Ring piston for a rotary table's disc clamp; 600 a year. Air pushes it onto the discs, and springs return it. Distances run from the cover's inner face toward the discs.

- Iron cylinder: 150 mm bore from 9 mm onward, widening to 152 mm nearer the cover. Air at 4.9 bar enters there, at 4 mm.
- Cover hub: 69.85 mm across, 15 mm long. Its O-ring, at 5 to 9 mm, seals in a 70 mm bore.
- Last disc: at 25 mm, to be pressed near radius 60 mm. Full travel is 1.1 mm.
- Spring seat: a ring at 21.9 mm, with a 126.4 mm bore.
- Springs: twelve, 7 mm wide, 17 mm long fitted, 12 N/mm, 6 mm compressed; radius 67 mm, at −20, 20, 56, 72, 108 and 124 degrees, and opposite.
- Screw heads reach 16.9 mm on a 140 mm circle, and 17 mm within radius 39 mm.
- The table is over its weight limit.

Air acts on π/4 × (150² − 70²) = 13,800 mm², which gives 6.8 kN at 4.9 bar. A skirt, 114 to 125 mm across, puts the force on the discs near radius 60 mm and leaves room for the screw heads inside.

A 2 mm boss rests on the cover, so air reaches the rest of the back face at once. The rim behind the seal is only 146 mm across and lets the air in. The O-ring groove lies 9.4 to 13.4 mm from the cover, so the seal never leaves the 150 mm bore.

Only 6.9 mm is free between flange and spring seat, so the 17 mm springs stand in pockets 10.1 mm deep. They return the piston with 12 × 12 × 6 = 860 N.

Aluminium 6061-T6 makes it about 0.5 kg, against 1.4 kg in steel. Hard anodising protects the sliding faces. It is turned from hollow bar, with both sealing diameters in one chucking so that they run true to each other.

The part in CadQuery (millimetres):

```python
"""Piston. The cover's inner face is at z = 64, and the discs lie below it: a distance in the brief is 64 - z."""

import math
import cadquery as cq

EDGE = 0.5


def polar(r, angles):
    return [(r * math.cos(math.radians(a)), r * math.sin(math.radians(a))) for a in angles]


def opposed(r, angles):
    return polar(r, [a + half for half in (0, 180) for a in angles])


DISC = 0.5
SPACER = 0.6
DISC_PAIRS = 10
PACK_RING = 2.5
PACK_FROM = 28
PISTON_FLANGE = 49
LAYERS = [PACK_FROM + k * (DISC + SPACER) for k in range(DISC_PAIRS + 1)]
STATOR_TOP = LAYERS[-1] + SPACER
PISTON_FACE = LAYERS[-1] + 0.1
SPRING, SPRINGS = dict(wire=1.2, outer=7, active_coils=9, free_length=23, fitted_length=17), opposed(67, (-20, 20, 56, 72, 108, 124))
# Points (r, z) up the outside and back down the bore
PISTON = [
    (125 / 2 - EDGE, PISTON_FACE),
    (125 / 2, PISTON_FACE + EDGE),
    (125 / 2, PISTON_FLANGE),
    (149.8 / 2 - EDGE, PISTON_FLANGE),
    (149.8 / 2, PISTON_FLANGE + EDGE),
    (149.8 / 2, 56.5 - EDGE),
    (149.8 / 2 - EDGE, 56.5),
    (146 / 2, 56.5),
    (146 / 2, 62 - EDGE),
    (146 / 2 - EDGE, 62),
    (80 / 2, 62),
    (80 / 2, 64 - EDGE),
    (80 / 2 - EDGE, 64),
    (72 / 2, 64),
    (70 / 2, 64 - 2.5),
    (70 / 2, 50 + EDGE),
    (70 / 2 + EDGE, 50),
    (114 / 2, 50),
    (114 / 2, PISTON_FACE + EDGE),
    (114 / 2 + EDGE, PISTON_FACE),
]
PISTON_GROOVE = (144.7, 50.6, 54.6)
POCKET_DEPTH = STATOR_TOP + PACK_RING + SPRING["fitted_length"] - PISTON_FLANGE

body = cq.Workplane("XZ").polyline(PISTON).close().revolve(360, (0, 0, 0), (0, 1, 0))

d, a, b = PISTON_GROOVE
groove = cq.Workplane("XY", origin=(0, 0, a)).circle(d / 2 + 5).circle(d / 2).extrude(b - a)

spring_pockets = (
    cq.Workplane("XY", origin=(0, 0, PISTON_FLANGE))
    .pushPoints(SPRINGS)
    .circle(7.5 / 2)
    .extrude(POCKET_DEPTH)
)

result = body.cut(groove).cut(spring_pockets)
```
